- Foot of a radial drilling machine: it carries the column and the work, and holds the coolant. 300 a year.
- Positions in mm from the column's axis, x toward the work.
- Column: flange 470 across, cut flat at x 212 toward the work, six M20 screws on a 416 circle. 8 kN of drill thrust, 1,175 out, loads it with 9.4 kN m.
- Work is clamped with M20 bolts for 22 mm T-slots, under a spindle that reaches x 422 to 1,175. A table's bolts stand at x 629 and 1,021, y -200 and 0.
- Pump at x -100, y 290: body 88 across, dipping 135 below the top face; four M6 on a 112 circle.
- At least 20 litres of water-based coolant, which runs back by itself through two strainers, 92 across.
- Inside the column's foot a lid, 264 across, closes the tank: eight M5 on a 244 circle. Beside it, at x 0, y -150, an M6 screw holds the earth lead.
- An M16 x 1.5 screw plug, low in the tank's side, drains it.
- Plot 1,700 x 850, on concrete, bolted down; moved by crane.

Bed, tank and column footing come together here, so I sand-cast the base in iron: cores form ribs and tank in one piece. It measures 1,500 x 750 x 160 mm.

The column's moment pulls the worst M20 with 2 x 9.4 / (6 x 0.208) = 15 kN, so each thread stands in a boss 54 mm deep. Three T-slots, 200 mm apart, start in pockets of 60 x 52 mm beside the column, where the bolts drop in. Under each slot's floor 15.5 mm of iron remain, backed by a 12 mm rib.

A gutter round three sides leads the coolant through two 70 mm drains into the tank under the column. There 25 litres stand about 80 mm deep, and the pump clears the floor by 13 mm. The tank's ribs end 40 mm above the sole, so coolant passes beneath them. Four 26 mm holes take the anchors, and M20 threads in both ends take eye bolts.

The part in FreeCAD (millimetres):

```python
"""Base."""

from math import cos, radians, sin, sqrt, tan
import FreeCAD as App
import Part
from FreeCAD import Vector

RIGHT, BACK, UP = Vector(1, 0, 0), Vector(0, 1, 0), Vector(0, 0, 1)
LEFT = Vector(-1, 0, 0)


def polar(r, angle):
    return r * cos(radians(angle)), r * sin(radians(angle))


def pos(x, y, z=0):
    return App.Placement(Vector(x, y, z), App.Rotation())


def facing(at, way=UP):
    """A place whose z points along way: for a screw, out of the work."""
    return App.Placement(Vector(*at), App.Rotation(UP, way))


def circle_of(place, d, count, start=0):
    return [place * pos(*polar(d / 2, start + 360 * k / count)) for k in range(count)]


DRAFT, PRINT = 1, 40  # castings: degrees; how far a core stands out
FOOT_R = 4
CORE_R = 6
BLEND = 8
SLOPE = tan(radians(DRAFT))
PITCH = {3: 0.5, 4: 0.7, 5: 0.8, 6: 1, 8: 1.25, 10: 1.5, 12: 1.75, 16: 2, 20: 2.5, 24: 3}
SLOT_THROAT, SLOT_ROOM, SLOT_LIP, SLOT_FLOOR = 22, 38, 22, 38.5  # T-slot 22
PORT = 16
PLUG_SEAT = 28
# screws are (d, length, places)
BASE_LEFT, BASE_RIGHT, BASE_HALF, BASE_H, BASE_CORNER = -275, 1225, 375, 160, 70
BASE_WALL, BASE_DECK, BASE_BEAM, BASE_RIB, TANK_END, TANK_FLOOR, TANK_DECK, TANK_HOLE = 15, 20, 54, 12, 200, 12, 30, 220
BASE_RIBS = (460, 710, 960)
BEAM_HALF = 33
RIB_FOOT = 40
ANCHOR_BOSS = 52
SCREW_BOSS = 48
PUMP_HOLE = 92
BASE_SLOTS, SLOT_POCKET = (-200, 0, 200), (214, 274, 52)
RIM, GUTTER_W, GUTTER_DEPTH, DRAIN_D, DRAIN_DEPTH, DRAIN_HOLE = 20, 36, 40, 94, 44, 70
ANCHOR_HOLE, ANCHOR_SEAT, ANCHOR_DEPTH = 26, 70, 35
DRAINS = [pos(96, side * (BASE_HALF - RIM - DRAIN_D / 2 - 1), BASE_H - DRAIN_DEPTH) for side in (-1, 1)]
ANCHORS = [pos(x, side * y, BASE_H) for x, y in ((-224, 162), (1105, 262)) for side in (-1, 1)]
TANK_PLUG = facing((20, BASE_HALF - 1, 26), BACK)
TANK_LID = pos(0, 0, 1.7)
TANK_LID_SCREWS = (5, 12, circle_of(pos(0, 0, 2), 244, 8))
BASE_EYES = (20, 30, [facing((x, y, 70), way) for x, way in ((BASE_LEFT, LEFT), (BASE_RIGHT, RIGHT)) for y in (-60, 60)])  # for eye bolts
BASE_EARTH = pos(0, -150, BASE_H)
PUMP = pos(-100, 290, BASE_H)
PUMP_SCREWS = (6, 20, circle_of(pos(0, 0, 8), 112, 4, 45))
PEDESTAL = pos(0, 0, BASE_H)
FLANGE_H = 42
PEDESTAL_SCREWS = (20, 70, circle_of(pos(0, 0, FLANGE_H), 416, 6, 30))
LUG_T, TOOTHED_WASHER = 1, 0.7
EARTH_BOLT = (6, 12, [pos(0, 0, LUG_T + TOOTHED_WASHER)])


def outline(points):
    points = [Vector(*p) for p in points]
    return Part.Face(Part.makePolygon([*points, points[0]]))


def raised(points, z):
    return [Vector(p[0], p[1], z) for p in points]


def inset(points, by):
    """The corners of a counterclockwise outline, with every side moved in."""
    points = raised(points, 0)
    moved = []
    for a, b, c in zip([points[-1], *points[:-1]], points, [*points[1:], points[0]]):
        m, n = UP.cross(b - a).normalize(), UP.cross(c - b).normalize()
        moved.append(b + (m + n) * (by / (1 + m.dot(n))))
    return moved


def corners(u0, u1, v0, v1):
    return [(u0, v0), (u1, v0), (u1, v1), (u0, v1)]


def in_plan(place):
    return Vector(place.Base.x, place.Base.y, 0)


def disc(d, place):
    return Part.Face(Part.Wire(Part.makeCircle(d / 2, in_plan(place))))


def boss(d, z0, z1, *places):
    """A cylinder from z0 to z1 of each place."""
    return [Part.makeCylinder(d / 2, z1 - z0, place.multVec(Vector(0, 0, z0)), place.Rotation.multVec(UP)) for place in places]


def kinks(core):
    """The upright edges at which an outline turns sharply."""
    sharp = []
    for edge in [e for e in core.Edges if e.BoundBox.ZLength > 1]:
        sides = core.ancestorsOfType(edge, Part.Face)
        normals = [f.normalAt(*f.Surface.parameter(edge.CenterOfMass)) for f in sides]
        if normals[0].cross(normals[-1]).Length > sin(radians(1)):
            sharp.append(edge)
    return sharp


def core_layer(plan, z0, z1):
    """A core over one face of a plan, with all its edges rounded."""
    core = plan.translated(Vector(0, 0, z0)).extrude(Vector(0, 0, z1 - z0))
    core = core.makeFillet(CORE_R, kinks(core))
    return core.makeFillet(FOOT_R, [e for e in core.Edges if e.BoundBox.ZLength < 0.1])


def tapped(screws, on=pos(0, 0), past=3):
    """Threads for the screws, so many pitches deeper than their tips."""
    d, length, places = screws
    return boss(d, -length - past * PITCH[d], 0, *(on * place for place in places))


def t_slot_section(y, z):
    """T-slot 22 as (y, z) corners, down from its mouth."""
    half = [(SLOT_THROAT / 2, 0), (SLOT_THROAT / 2, SLOT_LIP), (SLOT_ROOM / 2, SLOT_LIP), (SLOT_ROOM / 2, SLOT_FLOOR)]
    return [(y + u, z - v) for u, v in half + [(-u, v) for u, v in half[::-1]]]


def base_outline(inset, left=None):
    """The base's plan with its cut corners, so far inside the edge; left cuts it off square."""
    x0, x1, y, c = BASE_LEFT + inset, BASE_RIGHT - inset, BASE_HALF - inset, BASE_CORNER - 0.6 * inset
    start = [(x0 + c, y), (x0, y - c), (x0, c - y), (x0 + c, -y)] if left is None else [(left, y), (left, -y)]
    return [*start, (x1 - c, -y), (x1, c - y), (x1, y - c), (x1 - c, y)]


def gutter_outline(outer, inner):
    x = DRAINS[0].Base.x
    return [*base_outline(outer, x)[1:], (x, BASE_HALF - outer), (x, BASE_HALF - inner), *base_outline(inner, x)[:0:-1]]


def base_skin():
    """The outside as cast."""
    plan = gutter_outline(RIM, RIM + GUTTER_W)
    mouth = outline(raised(plan, BASE_H + 10)).OuterWire
    floor = outline(raised(inset(plan, (GUTTER_DEPTH + 10) * tan(radians(2 * DRAFT))), BASE_H - GUTTER_DEPTH)).OuterWire
    gutter = Part.makeLoft([mouth, floor], True, True)
    gutter = gutter.makeFillet(CORE_R, [e for e in gutter.Edges if e.CenterOfMass.z < BASE_H - GUTTER_DEPTH + 0.1])

    sole = raised(base_outline(0), 0)
    top = raised(inset(sole, BASE_H * SLOPE), BASE_H)
    sides = [outline([sole[k - 1], sole[k], top[k], top[k - 1]]) for k in range(len(sole))]
    return Part.Solid(Part.Shell([outline(sole), outline(top), *sides])).cut(gutter)


def blended_nose(at, r, to, q):
    """The round end of a wall boss, run into the boss of a screw beside it."""
    gap = at.distanceToPoint(to)
    ahead = (to - at).normalize()
    across = UP.cross(ahead)
    along = ((r + CORE_R) ** 2 - (q + CORE_R) ** 2 + gap**2) / (2 * gap)
    aside = sqrt((r + CORE_R) ** 2 - along**2)
    c1, c2 = at + ahead * along + across * aside, at + ahead * along - across * aside
    a1, a2 = [at + (c - at).normalize() * r for c in (c1, c2)]
    b1, b2 = [to + (c - to).normalize() * q for c in (c1, c2)]
    end = at - BACK * r

    def between(centre, radius, a, b):
        return centre + ((a - centre) + (b - centre)).normalize() * radius

    return [
        Part.Arc(at + BACK * r, at + RIGHT * r, a1),
        Part.Arc(a1, between(c1, CORE_R, a1, b1), b1),
        Part.Arc(b1, to + ahead * q, b2),
        Part.Arc(b2, between(c2, CORE_R, b2, a2), a2),
        Part.Arc(a2, between(at, r, a2, end), end),
    ]


def anchor_bosses(d, nose=None):
    """In plan; the two in the tank grow out of its end wall."""
    at = in_plan(ANCHORS[1])
    up, out = BACK * (d / 2), LEFT * (at.x - BASE_LEFT)
    nose = nose or [Part.Arc(at + up, at + RIGHT * (d / 2), at - up)]
    root = [at - up, at - up + out, at + up + out, at + up]
    sides = [Part.LineSegment(a, b) for a, b in zip(root, root[1:])]
    tongue = Part.Face(Part.Wire([curve.toShape() for curve in [*nose, *sides]]))
    return [tongue, tongue.mirror(Vector(0, 0, 0), BACK), *(disc(d, place) for place in ANCHORS[2:])]


def base_rooms():
    """The coolant tank, and the cells between the ribs of the underside; the coolant passes under the tank's two ribs"""
    beam, rib = BASE_H - BASE_BEAM, BASE_RIB / 2
    ribs = [outline(corners(x, x + BASE_RIB, -BASE_HALF, BASE_HALF)) for x in (TANK_END, *BASE_RIBS)]
    bays = outline(base_outline(BASE_WALL)).cut([*ribs, *anchor_bosses(ANCHOR_BOSS)])

    lanes = bays.cut([
        *(outline(corners(BASE_LEFT, TANK_END + rib, place.Base.y - rib, place.Base.y + rib)) for place in ANCHORS[:2]),
        *(outline(corners(TANK_END + rib, BASE_RIGHT, y - rib, y + rib)) for y in BASE_SLOTS),
    ])

    seat = ANCHOR_SEAT + 2 * BASE_WALL
    screws = PEDESTAL_SCREWS[2]
    nose = blended_nose(in_plan(ANCHORS[1]), seat / 2, in_plan(screws[2]), SCREW_BOSS / 2)
    vaults = lanes.cut([
        *(outline(corners(TANK_END + rib, BASE_RIGHT, y - BEAM_HALF, y + BEAM_HALF)) for y in BASE_SLOTS),
        outline(gutter_outline(0, RIM + GUTTER_W + BASE_RIB)),
        *anchor_bosses(seat, nose),
        *(disc(DRAIN_D + 2 * BASE_RIB, place) for place in DRAINS),
        *(disc(SCREW_BOSS, place) for place in screws if place.Base.x > -100),  # the other two are in the anchors' bosses
    ])

    cores = []
    for plan, in_tank, in_cells in ((bays, (TANK_FLOOR, RIB_FOOT), (-PRINT, RIB_FOOT)), (lanes, *2 * [(RIB_FOOT - BASE_WALL, beam)]),
                                    (vaults, (beam - BLEND, BASE_H - TANK_DECK), (beam - BLEND, BASE_H - BASE_DECK))):
        cores += [core_layer(face, *(in_tank if face.CenterOfMass.x < TANK_END else in_cells)) for face in plan.Faces if face.Area > SCREW_BOSS**2]
    rooms = cores[0].multiFuse(cores[1:]).removeSplitter()

    # the bosses of the eye bolts, rounded where they meet the end walls
    rooms = rooms.cut(boss(SCREW_BOSS - BLEND, -SCREW_BOSS, 0, *BASE_EYES[2]))
    walls = (BASE_LEFT + BASE_WALL, BASE_RIGHT - BASE_WALL)
    rooms = rooms.makeFillet(FOOT_R, [e for e in rooms.Edges if e.isClosed() and min(abs(e.CenterOfMass.x - x) for x in walls) < 0.01])

    return rooms.multiFuse([
        *boss(TANK_HOLE, beam, BASE_H + PRINT, pos(0, 0)),
        *boss(PUMP_HOLE, -BASE_BEAM, PRINT, PUMP),
        *boss(DRAIN_HOLE, -20, DRAIN_DEPTH + PRINT, *DRAINS),
    ])


x0, x1, width = SLOT_POCKET
cuts = boss(DRAIN_D, 0, DRAIN_DEPTH, *DRAINS)
for y in BASE_SLOTS:
    start, end = x1 - 10, BASE_RIGHT - RIM - GUTTER_W / 2
    cuts.append(outline([(start, *p) for p in t_slot_section(y, BASE_H)]).extrude(Vector(end - start, 0, 0)))
    pocket = Part.makeBox(x1 - x0, width, SLOT_FLOOR, Vector(x0, y - width / 2, BASE_H - SLOT_FLOOR))
    cuts.append(pocket.makeFillet(CORE_R, [e for e in pocket.Edges if e.BoundBox.ZLength > 1]))
cuts += boss(ANCHOR_SEAT, -ANCHOR_DEPTH, 0, *ANCHORS)
cuts += boss(ANCHOR_HOLE, -BASE_H, 0, *ANCHORS)
cuts += boss(PORT, -BASE_WALL - 2, 0, TANK_PLUG)
cuts += boss(PLUG_SEAT, 0, 2, TANK_PLUG)
cuts += tapped(PUMP_SCREWS, PUMP)
cuts += tapped(PEDESTAL_SCREWS, PEDESTAL)
cuts += tapped(TANK_LID_SCREWS, PEDESTAL * TANK_LID)
cuts += tapped(EARTH_BOLT, BASE_EARTH)
cuts += tapped(BASE_EYES)

result = base_skin().cut(cuts).cut(base_rooms()).removeSplitter()
Part.show(result)
```
